All four fingers of an electric hand swing together about one knuckle shaft. The part takes the drive's last pinion to that shaft and to two finger levers.

- Pinion: module 0.8, 10 teeth, shift +0.4, 7.4 mm wide, on an axis 21.2 mm from the knuckle's. Ratio 4.3.
- Travel 47°: the pinion meets the part from 23.6° on one side of its centre line to 23.2° on the other.
- Knuckle shaft: hexagon, 6.04 mm across flats, two flats square to the centre line. No play allowed.
- Finger levers, one flat against each side, 8 mm apart. Each is tied on by two 3 mm dowels, 9.5 mm from the axis, 20° to either side of the centre line. Their holes are reamed using this part as the guide.
- Torque 7.8 N m in a full pinch, 13.3 at worst.
- Greased; some 200,000 grips; 200 a year.

A ratio of 4.3 means 43 teeth to the circle, but the fingers use only 47°. Seven teeth cover 58.6°, so I keep those and leave out the rest of the wheel. Their shift of -0.4 matches the pinion's.

The sides run straight from the last tooth gaps to a hub of 5.5 mm radius, so the hob leaves no half tooth. The hub has about 2 mm of steel outside the hexagon's corners. The socket is broached to 6 mm, 0.04 mm tight on the shaft.

At worst the teeth carry 13.3 N m / 17.2 mm = 770 N over the pinion's 7.4 mm. They are case-hardened. The body stays tough round the press fit.

The blank is milled from 16MnCr5 flat bar, broached, and hobbed on its own hexagon, so teeth and shaft share an axis. The two 3 mm dowel holes are ground, since they have to guide a reamer.

The part in CadQuery (millimetres):

```python
"""Sector."""

import math
import cadquery as cq


def polar(centre, radius, angle):
    return centre[0] + radius * math.cos(math.radians(angle)), centre[1] + radius * math.sin(math.radians(angle))


SECTOR = (0.8, 43, -0.4)
BACKLASH, TOPPED = 0.08, 0.1  # in modules: off each gear's tooth, and off the pinions' tips, so that they can be hardened
SECTOR_TEETH = 7


def tip_d(gear):
    module, teeth, shift = gear
    return module * (teeth + 2 + 2 * shift - 2 * TOPPED * (shift > 0))


SECTOR_W = 8
SECTOR_HEX = 6
DOWEL_D = 3
DOWEL_R = 9.5
DOWEL_SPREAD = 20
SECTOR_HUB_R, SECTOR_SPAN = 5.5, 360 * SECTOR_TEETH / SECTOR[1] - 5  # the sides run out through the last gaps
SECTOR_DOWELS = [polar((0, 0), DOWEL_R, way * DOWEL_SPREAD) for way in (-1, 1)]


def tooth_flank(gear):
    """Points (radius, degrees from the tooth's middle) up one involute flank."""
    module, teeth, shift = gear
    pitch, pressure = module * teeth / 2, math.radians(20)
    base = pitch * math.cos(pressure)
    low, high = pitch - module * (1.25 - shift), tip_d(gear) / 2
    half = (math.pi / 2 + 2 * shift * math.tan(pressure) - BACKLASH) / teeth + math.tan(pressure) - pressure
    radii = [low, base, base + 0.4 * (high - base), high]
    rolls = [math.acos(min(base / r, 1)) for r in radii]
    return [(r, math.degrees(half - math.tan(roll) + roll)) for r, roll in zip(radii, rolls)]


def toothed(gear):
    """A gear's outline, with a tooth on +X."""
    flank, step = tooth_flank(gear), 360 / gear[1]
    outline = cq.Workplane("XY").moveTo(*polar((0, 0), flank[0][0], -flank[0][1]))
    for k in range(gear[1]):
        rising, falling = ([polar((0, 0), r, k * step + way * a) for r, a in flank] for way in (-1, 1))
        outline = (
            outline.lineTo(*rising[1])
            .threePointArc(rising[2], rising[3])
            .threePointArc(polar((0, 0), flank[-1][0], k * step), falling[3])
            .threePointArc(falling[2], falling[1])
            .lineTo(*falling[0])
            .threePointArc(
                polar((0, 0), flank[0][0], (k + 0.5) * step),
                polar((0, 0), flank[0][0], (k + 1) * step - flank[0][1]),
            )
        )
    return outline.close()


def tooth_gaps(gear, width):
    """What the hob takes from a blank."""
    return toothed(gear).moveTo(0, 0).circle(tip_d(gear) / 2 + 1).extrude(width)


def hexagon(flats, depth):
    """A broached socket, with two of its flats square to X."""
    corner_r = flats / 2 / math.cos(math.radians(30))
    return (
        cq.Workplane("XY")
        .polyline([polar((0, 0), corner_r, 30 + 60 * k) for k in range(6)])
        .close()
        .extrude(depth)
        .edges("|Z")
        .fillet(0.5)
    )


def sector_blank(width):
    """The sector before its teeth are cut."""
    rim = tip_d(SECTOR) / 2
    ends = [polar((0, 0), rim, way * SECTOR_SPAN / 2) for way in (-1, 1)]
    touch = SECTOR_SPAN / 2 + math.degrees(math.acos(SECTOR_HUB_R / rim))
    roots = [polar((0, 0), SECTOR_HUB_R, way * touch) for way in (-1, 1)]
    return (
        cq.Workplane("XY")
        .moveTo(*roots[0])
        .lineTo(*ends[0])
        .threePointArc((rim, 0), ends[1])
        .lineTo(*roots[1])
        .threePointArc((-SECTOR_HUB_R, 0), roots[0])
        .close()
        .extrude(width)
    )


result = (
    sector_blank(SECTOR_W)
    .cut(tooth_gaps(SECTOR, SECTOR_W))
    .cut(hexagon(SECTOR_HEX, SECTOR_W))
    .faces(">Z")
    .workplane(origin=(0, 0, 0))
    .pushPoints(SECTOR_DOWELS)
    .hole(DOWEL_D)
)
```
